Behind the toggle drive of a hand-operated switch sits a plate that guides the drive's link and ends its travel. All positions are from the shaft's axis, x right, y up. The shaft's sleeve, 12.9 mm across, turns in the plate. Four pillars are riveted in at (-14, -34.5), (-21, 18.5), (20, -25.5) and (20, 8.5), by 4 mm tenons whose heads spread to 5.8 mm. The link slides 20 mm to the left on two 5 mm square necks, which start at (-4.5, 11) and (35.5, -13.5). A 4 mm pin passes through, swinging on a 14.14 mm radius about the first pillar, from 45 to 135 degrees. At the end of travel a hand can push the link with 640 N. Tie columns 9 mm across stand at (-24.5, 29) and (-24.5, -36), and a 7 mm hexagon spacer at (21, -36). The plate goes in from the front, through an opening in the housing whose left edge is at x = -29.8. Bosses behind the pillars aren't possible, as the link runs 0.2 mm away. Make 40,000 a year.

Everything the plate does happens in one plane, so it is a flat blank: 2 mm S355, pierced and blanked, then zinc plated.

The link's necks run in slots 5.2 mm wide and 25 mm long, which is the 20 mm of travel plus the neck. The slots' ends are the stops, and no other piece is needed. If one neck took the whole 640 N on about 4 x 2 mm of flat, that would be 80 MPa, well within this steel. The strip between the inner slot and the plate's left edge is the weaker spot, as it is only 2.4 mm wide. As a beam 5.2 mm long, held at both ends, it would bend with 640 x 5.2 / 8 = 416 Nmm, which is about 220 MPa on its 2.4 x 2 mm. That is still below the steel's yield point of 355 MPa.

The swinging pin gets a curved slot 5 mm wide, 0.5 mm clear on each side. The sleeve's hole is 13.2 mm. Pillar holes are countersunk from the rear, so the riveted ends finish flush and the link can pass close behind.

The outline is notched at the left corners for the tie columns and at the lower right for the spacer. A nose at the right carries the outer slot.

The part in CadQuery (millimetres):

```python
"""Back plate. Drawn with its countersunk rear face at z = 0, and the shaft's axis at x = 90, y = 3.5."""

from math import sqrt
import cadquery as cq

TIE_Y = 32.5
COLUMN = 9
SHAFT = (90, 3.5)
PLATE_LEFT = 60.1
PLATE_RIGHT = 117
SHEET = 2
EARTH = (111, -32.5)
JOURNAL = 13
TENON = 4
TENON_HEAD = 5.8
LINK_TRAVEL = 20
PIVOT, ANCHOR = (76, -31), (69, 22)  # the first two pillars; the pin swings about PIVOT
PILLARS = [PIVOT, ANCHOR, (110, -22), (110, 12)]
LEVER_ARM = LINK_TRAVEL / sqrt(2)  # rests at 45 degrees
GUIDES = [(85.5, 14.5), (125.5, -10)]
GUIDE_W = 5
GUIDE_R = 0.5
GUIDE_END = 131
TOGGLE_PIN = 4


def outline(*corners):
    """A plate with the given polygon as its outline; each corner (x, y, r) is rounded."""
    body = cq.Workplane("XY").polyline([c[:2] for c in corners]).close().extrude(SHEET)
    for x, y, r in corners:
        body = body.edges(cq.selectors.NearestToPointSelector((x, y, SHEET / 2))).fillet(r)
    return body


left, column = PLATE_LEFT + 0.5, TIE_Y - COLUMN / 2 - 0.5
plate = outline((left, -column, 2), (70.5, -column, 4.5), (70.5, -36.5, 3), (EARTH[0] - 6, -36.5, 3), (EARTH[0] - 6, -column, 3),
                (PLATE_RIGHT, -column, 3), (GUIDE_END, -16, 3), (GUIDE_END, -4, 3), (PLATE_RIGHT, 10, 3),
                (PLATE_RIGHT, 34, 3), (70.5, 34, 1.5), (70.5, column, 4.5), (left, column, 2))

journal = cq.Workplane("XY").center(*SHAFT).circle(JOURNAL / 2 + 0.1).extrude(SHEET)

guides = (
    cq.Workplane("XY")
    .pushPoints([(x - LINK_TRAVEL / 2, y) for x, y in GUIDES])  # the slots' ends stop the link
    .rect(LINK_TRAVEL + GUIDE_W, GUIDE_W + 0.2)
    .extrude(SHEET)
    .edges("|Z")
    .fillet(GUIDE_R)
)

# the toggle pin's arc about the pivot
outer = LEVER_ARM + (TOGGLE_PIN + 1) / 2
inner = LEVER_ARM - (TOGGLE_PIN + 1) / 2
a, b = outer / sqrt(2), inner / sqrt(2)
swing = (
    cq.Workplane("XY", origin=(*PIVOT, 0))
    .moveTo(-a, a)
    .threePointArc((0, outer), (a, a))
    .tangentArcPoint((b, b), relative=False)
    .threePointArc((0, inner), (-b, b))
    .tangentArcPoint((-a, a), relative=False)
    .close()
    .extrude(SHEET)
)

plate = plate.cut(journal).cut(guides).cut(swing)

# the YX plane faces down, with its local x along y
result = (
    plate.copyWorkplane(cq.Workplane("YX"))
    .pushPoints([(y, x) for x, y in PILLARS])
    .cskHole(TENON + 0.1, TENON_HEAD, 90)
)
```
